Two loose pins hang a model grapple on its excavator, and the user fits them by hand. Each pin has a head at one end; this part stops it from backing out at the other.

- Pin: 5.45 mm in diameter. Just outside the far cheek it has a notch in one side, 1.6 mm wide, running from 0.3 mm inside the cheek's outer face to 1.3 mm beyond it. The notch is 0.67 mm deep at its deepest and faces the screw.
- The pin's tail runs on past the notch at full diameter, so the keeper has to go on over it.
- Cheek: flat, with an M1.6 thread 7.1 mm from the pin's axis.
- It takes sideways knocks on the pin, and no steady load.
- Users will lose some, so it should be simple to supply as a spare.
- 400 a year, used outdoors.

The keeper has to pass the full pin and then hook into a notch on one side. One round hole does both. At 6 mm it slips over the 5.45 mm tail; pushed sideways by 0.9 mm, its edge enters the notch by about 0.6 mm.

The screw holds it there. Its 1.8 mm hole is 8 mm from the large hole's centre, while the thread is 7.1 mm from the pin, and the difference is that 0.9 mm shift. If the pin is pulled toward its head, the notch presses the keeper flat on the cheek, so the screw hardly works.

It is 1 mm stainless 304, which leaves 0.3 mm to each side in the notch. The outline is a teardrop, 4.2 mm in radius round the pin and 2.2 mm round the screw, with 1.2 mm of metal beside the large hole. Laser cutting and tumbling finish it, with no bend.

The part in FreeCAD (millimetres):

```python
"""Mounting keeper."""

import FreeCAD as App
import Part
from FreeCAD import Vector
from math import acos, cos, degrees, radians, sin

SMALL_CLEAR = 1.8
KEEPER_T = 1
MOUNT_KEEPER_R, MOUNT_KEEPER_HOLE, MOUNT_KEEPER_TAIL_R, MOUNT_KEEPER_L = 4.2, 6, 2.2, 8


def polar(length, angle):
    return Vector(length * cos(radians(angle)), length * sin(radians(angle)), 0)


def teardrop(head, tail, length):
    flank = degrees(acos((head - tail) / length))
    end = Vector(length, 0, 0)
    shape = Part.Wire([
        Part.Arc(polar(head, flank), Vector(-head, 0, 0), polar(head, -flank)).toShape(),
        Part.LineSegment(polar(head, -flank), end + polar(tail, -flank)).toShape(),
        Part.Arc(end + polar(tail, -flank), Vector(length + tail, 0, 0), end + polar(tail, flank)).toShape(),
        Part.LineSegment(end + polar(tail, flank), polar(head, flank)).toShape(),
    ])
    return Part.Face(shape)


keeper = teardrop(MOUNT_KEEPER_R, MOUNT_KEEPER_TAIL_R, MOUNT_KEEPER_L).extrude(Vector(0, 0, KEEPER_T))
keeper = keeper.cut(Part.makeCylinder(MOUNT_KEEPER_HOLE / 2, KEEPER_T))
keeper = keeper.cut(Part.makeCylinder(SMALL_CLEAR / 2, KEEPER_T, Vector(MOUNT_KEEPER_L, 0, 0)))

result = keeper
Part.show(result)
```
